This wall bracket holds a blind chain motor that slides on, locks against the chain in steps and releases by hand. z runs from the drive's round end, y from its front, x from the centreline.

The drive ends at y 32. Hook pairs, 10 long, stand at z 56, 88, 120 and 150. Their lips begin at x 13 and leave a 2 mm deep slot reaching x 15.2. A stop ledge, 20 wide, is at z 36. A 15 mm groove, floor at y 30, runs from z 103.5 to the flat end, z 160. Six notches at 3 mm pitch start at z 140, 13.8 wide, 1.4 deep, square toward that end.

The chain pulls 161 N toward the round end at y 6.6. The wall may lie at y 40. With the drive fully on, a release may reach z 170. Indoors; 50,000 a year.

I mould rails and latch in one piece of PC-ABS, tough enough to bend.

The rails are 30 mm wide overall, with 0.2 mm of play front and back. Their end tapers to find the hooks.

The latch is a leaf 14 x 2.8 mm, free from z 110. Its pawl catches 1.3 mm deep over 13 mm: 161 / 16.9 = 9.5 MPa. The pull passes in front of the leaf's middle, so it bends the pawl into the notch.

Two countersunk 3.5 mm screws hold the bracket. The chain tilts the flat end off the wall, so one sits at z 147.5, where it sees 161 x 32.1 / 111.5 = 46 N. It is driven through a window in the leaf, into a bridge.

That bridge also stops the pressed leaf after 3.4 mm. By then the pawl has lifted about 1.8 mm and is clear. Strain is about 1.5 x 2.8 x 4.7 / 53² = 0.7%.

The model, in CadQuery:

```python
"""Wall bracket."""

from math import cos, radians, tan
import cadquery as cq

DEPTH = 32
WALL, DRAFT, FINE_DRAFT = 1.8, 1, 0.6
PLAY = 0.2
CORNER_R = 0.9
SEAM_Y = 30  # the floor of the drive's groove
WALL_Y, BRACKET_Z = 38.7, (36, 158)
BRACKET_W, RAIL_W, RAIL_T, RAIL_ROOT_R, BRACKET_RIB = 25.2, 30, 1.6, 0.5, 1.4
NOSE_X = 10
NOSE_L = 6
RAIL_RAMP = 0.6
WALL_SCREW_ZS, WALL_SCREW = (48, 147.5), (3.5, 25)  # the chain tilts the flat end off the wall, so one screw stands beside the last hooks
BRIDGE_Y, BRIDGE_L, LATCH_WINDOW = 36.4, 11, 7.6  # the pressed latch lands on the bridge only once its pawl is clear of the ratchet
LATCH_ROOT_Z, LATCH_FOOT, LATCH_Y, LATCH_T = 110, 6, 30.3, 2.8
PAWL_Z = 140
RATCHET_H = 1.4
PAWL_W = 13
TAB_R, TAB_Z, TAB_EDGE = 7, 159.5, 0.5
TAB_RIBS, TAB_RIB_W, TAB_RIB_H = ((161.2, 10.6), (163, 8.6), (164.8, 4.8)), 0.8, 0.5
WALL_SEATS = list(zip((DEPTH + PLAY, BRIDGE_Y), WALL_SCREW_ZS))


def level(y):
    """The plane at depth y, seen from the front: a sketch's x and y are x and z, and it extrudes toward the front."""
    return cq.Workplane("XZ", origin=(0, y, 0))


def lean(height, draft=DRAFT):
    return height * tan(radians(draft))


def span(plane, x0, x1, y0, y1):
    """A rectangle between two values of each of the sketch's coordinates."""
    return plane.moveTo((x0 + x1) / 2, (y0 + y1) / 2).rect(abs(x1 - x0), abs(y1 - y0))


def bracket_nose(half, inset, top):
    """An outline of the given half width, which tapers toward the end that enters the hooks."""
    foot, tip = BRACKET_Z[0] + inset, NOSE_X - inset / 2
    shoulder = foot + NOSE_L * (half - tip) / (RAIL_W / 2 - NOSE_X)
    return [(tip, foot), (half, shoulder), (half, top), (-half, top), (-half, shoulder), (-tip, foot)]


def bracket_pockets():
    """The pockets between the bracket's ribs"""
    half, fork = BRACKET_W / 2 - BRACKET_RIB, TAB_R + 1 + BRACKET_RIB
    low, high = LATCH_ROOT_Z - LATCH_FOOT + BRACKET_RIB / 2, BRACKET_Z[1] - BRACKET_RIB / 2
    front, foot, top = DEPTH + PLAY, BRACKET_Z[0] + BRACKET_RIB, LATCH_ROOT_Z - LATCH_FOOT
    depth = WALL_Y - WALL - front
    inner, outer = (TAB_R - BRACKET_RIB) / 2, (TAB_R + BRACKET_RIB) / 2  # the two sides of a long rib

    # the boss around the lower screw
    boss_r = WALL_SCREW[0] + BRACKET_RIB
    boss = (
        cq.Workplane("XY", origin=(0, 0, WALL_SCREW_ZS[0]))
        .polyline([(0, front), (boss_r, front), (boss_r + lean(depth), front + depth), (0, front + depth)])
        .close()
        .revolve(360, (0, 0, 0), (0, 1, 0))
    )
    side = (
        level(front)
        .polyline([(-outer, foot), (-outer, top)] + bracket_nose(half, BRACKET_RIB, top)[3:])
        .close()
        .extrude(-depth, taper=DRAFT)
        .cut(boss)
        .edges("not <Y")
        .fillet(BRACKET_RIB / 2)
    )
    middle = (
        span(level(front), -inner, inner, foot, top)
        .extrude(-depth, taper=DRAFT)
        .cut(boss)
        .edges("not <Y")
        .fillet(BRACKET_RIB / 2)
    )
    forks = (
        cq.Workplane("XZ", origin=(0, front, (low + high) / 2))
        .rarray(half + fork, (high - low) / 4, 2, 4)
        .rect(half - fork, (high - low) / 4 - BRACKET_RIB)
        .extrude(-depth, taper=DRAFT)
        .edges("not <Y")
        .fillet(BRACKET_RIB / 2)
    )
    # the latch's foot is cored from the wall side
    core = (
        span(level(WALL_Y), -TAB_R, TAB_R, top + BRACKET_RIB, LATCH_ROOT_Z - WALL)
        .extrude(WALL_Y - LATCH_Y - LATCH_T, taper=DRAFT)
        .edges("not >Y")
        .fillet(CORNER_R)
    )
    return side.union(side.mirror("YZ")).union(middle).union(forks).union(core)


def make_wall_bracket():
    front, (foot, top) = DEPTH + PLAY, BRACKET_Z
    thickness = WALL_Y - front
    bracket = level(front).polyline(bracket_nose(BRACKET_W / 2, 0, top)).close().extrude(-thickness, taper=DRAFT)
    # the latch's slot widens toward the wall
    slot_x, slot_z = TAB_R + 1 + lean(thickness), LATCH_ROOT_Z - lean(thickness)
    bracket = bracket.cut(
        span(level(WALL_Y), -slot_x, slot_x, slot_z, top + 5).extrude(thickness, taper=DRAFT)
    )

    # pointed and ramped where they enter the hooks
    back = front + RAIL_T
    ramp = (
        cq.Workplane("YZ")
        .polyline([(back - RAIL_RAMP, foot), (back - RAIL_RAMP, foot + NOSE_L - 1), (back, foot + 2 * NOSE_L), (back, foot)])
        .close()
        .extrude(RAIL_W, both=True)
    )
    rails = (
        level(front)
        .polyline(bracket_nose(RAIL_W / 2, 0, top - 1))
        .close()
        .extrude(-RAIL_T)
        .cut(span(level(front), 1 - BRACKET_W / 2, BRACKET_W / 2 - 1, 0, top).extrude(-RAIL_T))
        .cut(ramp)
    )
    bracket = bracket.union(rails)

    # from the ramp on, each rail has a round root that clears the hooks
    flank = BRACKET_W / 2 - lean(RAIL_T + RAIL_ROOT_R)
    bulge = RAIL_ROOT_R * (1 - cos(radians(45)))
    rail_root = (
        cq.Workplane("XY", origin=(0, 0, foot + 2 * NOSE_L))
        .moveTo(flank - PLAY, back)
        .lineTo(flank + RAIL_ROOT_R, back)
        .threePointArc((flank + bulge, back + bulge), (flank, back + RAIL_ROOT_R))
        .lineTo(flank - PLAY, back + RAIL_ROOT_R)
        .close()
        .extrude(top - 1 - foot - 2 * NOSE_L)
    )
    bracket = bracket.union(rail_root).union(rail_root.mirror("YZ"))
    bracket = bracket.cut(bracket_pockets())

    # a bridge behind the latch takes the upper screw
    bridge = (
        level(BRIDGE_Y)
        .moveTo(0, WALL_SCREW_ZS[1])
        .rect(2 * TAB_R + 3, BRIDGE_L)
        .extrude(BRIDGE_Y - WALL_Y, taper=DRAFT)
    )
    bracket = bracket.union(bridge)
    for y, z in WALL_SEATS:
        bracket = (
            bracket.copyWorkplane(level(y))
            .pushPoints([(0, z)])
            .cskHole(WALL_SCREW[0] + 2 * PLAY, 2 * (WALL_SCREW[0] + 0.1), 90, depth=WALL_Y - y)
        )

    # the latch: a leaf with a window for that screw, which ends in the release tab
    window = (
        level(LATCH_Y)
        .moveTo(0, WALL_SCREW_ZS[1])
        .rect(LATCH_WINDOW, BRIDGE_L + 2 * PLAY + 1)
        .extrude(-LATCH_T)
        .edges("|Y")
        .fillet(0.6)
    )
    latch = (
        level(LATCH_Y)
        .moveTo(-TAB_R, LATCH_ROOT_Z - LATCH_FOOT)
        .lineTo(TAB_R, LATCH_ROOT_Z - LATCH_FOOT)
        .lineTo(TAB_R, TAB_Z)
        .threePointArc((0, TAB_Z + TAB_R), (-TAB_R, TAB_Z))
        .close()
        .extrude(-LATCH_T)
        .faces("<Y")
        .edges("not <Z")
        .fillet(TAB_EDGE)
        .cut(window)
    )
    # from the bridge on it tapers, so that the mould's slide can leave
    leaf, start, tip = LATCH_Y + LATCH_T, WALL_SCREW_ZS[1] - BRIDGE_L / 2, TAB_Z + TAB_R + 1
    latch = latch.cut(
        cq.Workplane("YZ")
        .polyline([(leaf, start), (leaf, tip), (leaf - lean(tip - start, FINE_DRAFT), tip)])
        .close()
        .extrude(TAB_R + PLAY, both=True)
    )
    bracket = (
        bracket.union(latch)
        .edges("|X")
        .edges(cq.selectors.NearestToPointSelector((0, LATCH_Y + LATCH_T, LATCH_ROOT_Z)))
        .fillet(1)
    )
    for z, length in TAB_RIBS:
        bracket = bracket.union(
            level(LATCH_Y).moveTo(0, z).slot2D(length, TAB_RIB_W).extrude(TAB_RIB_H, taper=10)
        )

    # the pawl slips as the chain is drawn taut, and holds square against its pull
    tip = SEAM_Y - RATCHET_H + 0.1
    pawl = (
        cq.Workplane("YZ")
        .polyline([(LATCH_Y, PAWL_Z), (tip, PAWL_Z), (tip, PAWL_Z - 0.6), (LATCH_Y, PAWL_Z - 2.1)])
        .close()
        .extrude(PAWL_W / 2, both=True)
    )
    return bracket.union(pawl)


result = make_wall_bracket()
```
